- Job: joins the pedestal of a take-out robot to the top of a press's fixed platen.
- Datum: the middle of the bolt pattern, x along the robot's long beam.
- Below: a flat platen with four M20 threads at x ±168, y ±96 mm. Bolt heads are 30 mm across.
- Above: a closed steel column. Its two 6 mm side walls run along x to ±184, with outer faces at y ±66; 4 mm cross walls close it just inside x ±180.
- Load: 250 kg, and a worst pull of about 9 kN at one bolt when the carriage runs into its end stop.
- The column's top must end up parallel to the platen, although welding will distort the assembly.
- Indoors, painted machine; the closed column must be able to drain and breathe.
- 300 a year.

The bolts stand 30 mm outside the column's walls, so this plate works in bending. If only 60 mm of its length resists, 9,000 N × 30 mm over 60 × 17² / 6 gives 93 MPa, well under the 225 MPa yield of S235 at this thickness. So 17 mm is enough.

I laser-cut it from 20 mm plate, because the column is welded on and will pull it out of flat. The spare 3 mm on the underside is faced off after welding, and the machine then stands on a true surface.

The outline is 400 × 236 mm, with 15 mm corners. That leaves 11 mm of steel outside the 22 mm holes at the long edges. The 30 mm heads clear the side walls by 15 mm, which leaves room for the weld. A 240 × 80 mm window in the middle vents and drains the column while it is washed and painted; it lies inside the walls, away from the bolts. Once the plate is bolted down, the flat platen shuts this window, and with the window alone the column could then neither drain nor breathe. So a groove in the underside, 10 mm wide and 3 mm deep, runs 78 mm from the window to the long edge at y = 118, away from the mould. It lies at x = 0, far from the bolts, and is milled in the same setting as the facing.

CAD program (CadQuery, mm):

```python
"""Foot plate."""

import cadquery as cq

CLEAR = {3: 3.4, 4: 4.5, 5: 5.5, 6: 6.6, 8: 9, 10: 11, 12: 13.5, 20: 22}  # ISO 273, medium
FOOT_L, FOOT_W, FOOT_T = 400, 236, 17
FOOT_BOLTS = [(u, v) for u in (-168, 168) for v in (-96, 96)]

stock = 0

bottom = cq.Workplane("XY", origin=(0, 0, -stock))
through = FOOT_T + stock

plate = (
    bottom.box(FOOT_L, FOOT_W, through, centered=(True, True, False))
    .edges("|Z")
    .fillet(15)
)
bolt_holes = bottom.pushPoints(FOOT_BOLTS).circle(CLEAR[20] / 2).extrude(through)
# vents and drains the weldment
window = bottom.rect(240, 80).extrude(through).edges("|Z").fillet(20)
result = plate.cut(bolt_holes).cut(window)

if not stock:  # milled after facing: leads from the window to the edge, as the platen shuts the window
    groove = cq.Workplane("XY").box(10, FOOT_W / 2, 3, centered=(True, False, False))
    result = result.cut(groove)
```
